A ball screw turns inside a hollow rod, and its far end has no bearing. With the rod drawn in, 401 mm of the 16 mm screw stands free beyond the nut, at up to 3,000 rpm. Something on its tip must keep it from whipping.

- Screw tip: journal 10 mm in diameter. Measured from the shoulder where the thread ends, a circlip groove starts at 8 mm.
- Rod: steel tube, bore 22 mm as drawn, on the same axis. It does not turn, but slides along the tip at up to 500 mm/s.
- Little grease gets there, and nobody can reach it in service.
- It must not score the rod or rattle loudly.
- 360 pieces a year.

A 16 mm bar clamped at one end and 401 mm long whirls at about 4,300 rpm. The thread's smaller root and the nut's give bring that down toward the 3,000 rpm it runs at. The tip therefore needs a stop in the tube, though it carries almost no load.

A plain ring of acetal does this. It runs nearly dry against steel and is soft enough to spare the bore. It is 21.6 mm outside, so the tip can stray only 0.25 mm, play on the journal included, before the tube holds it, and the tube's drawn bore needs no finishing. The 10.1 mm hole turns freely on the journal. The length of 8 mm fills the space between shoulder and circlip. Chamfers on the outer edges help it into the rod. At this number it is turned from rod, with no mould.

The part in CadQuery (millimetres):

```python
"""Tip bush."""

import cadquery as cq

LEAD_IN = 0.5
TIP_D = 10
TIP_BUSH_L = 8
ROD_BORE = 22

TIP_BUSH_D, TIP_BUSH_BORE = ROD_BORE - 0.4, TIP_D + 0.1

bush = (
    cq.Workplane("XY")
    .circle(TIP_BUSH_D / 2)
    .extrude(TIP_BUSH_L)
    .edges("%CIRCLE")
    .chamfer(LEAD_IN)
    .faces(">Z")
    .workplane()
    .hole(TIP_BUSH_BORE)
)

result = bush
```
